A robot's base swing ends at a sliding stop. The turning column pushes the stop along two guide bars until it meets the base, and this part is the stop's sacrificial middle.

- It sits between two parallel steel cheeks, 80 mm apart, and carries the whole force from one to the other along its axis.
- From that axis, the cheeks' nearest edge is 25 mm away and the surface of the nearest guide bar 40.8 mm.
- At one end of the stop's travel the leading 27 mm of the part lie under a cast shelf of the base, 28 mm from the axis.
- Each cheek has a 10 mm vent hole, centred 10 mm from the axis and level with it.
- A stalled motor presses with 48 kN, any number of times, without lasting harm.
- A runaway brings 9.5 kJ. It must be absorbed at no more than about 190 kN, or the cast lug behind it suffers. The part is then scrapped.
- Indoors, hosed down.
- 400 a year.

The part must be stiff at 48 kN and then give way at a steady force, which a round tube does by folding like a concertina.

I use 42.4 × 4 mm seamless tube. Its section is π × 38.4 × 4 = 483 mm², so the stalled motor causes 100 MPa, well under the yield of S235. I expect it to fold at about 180 kN. Over 54 mm of its 80 mm length that absorbs 180 × 0.054 = 9.7 kJ, just over the 9.5 asked. The margin is thin and the folding force is an estimate, so a crush test comes first. The folds, each of two limbs about 11 mm long, swell to a radius of 28 to 32 mm and may press on the base's shelf or catch on its edge, so the test has a fixed plate 28 mm from the axis, over the 27 mm of tube at the end that stands still.

The tube is annealed, so that it folds without splitting. It is sawn square at both ends so the force enters evenly, tumbled, then welded between the cheeks and zinc-plated as one piece. The cheeks' holes vent the tube during welding and drain the plating baths. Little zinc reaches the bore, and hosed water can stand there below the holes, so the bore is sprayed with cavity wax after plating. The outside radius of 21.2 mm leaves 3.8 mm of cheek for the weld at the nearest edge.

CAD program (OpenSCAD, mm):

```openscad
// Dog tube.

$fn = 96;

eps = 0.01;

// it folds by 54 and takes 9.7 kJ, for the 9.5 kJ of the base swing at full load, reach and speed
d = 42.4;    // outside
wall = 4;
length = 80;

difference() {
    cylinder(d = d, h = length, center = true);
    cylinder(d = d - 2 * wall, h = length + 2 * eps, center = true);
}
```
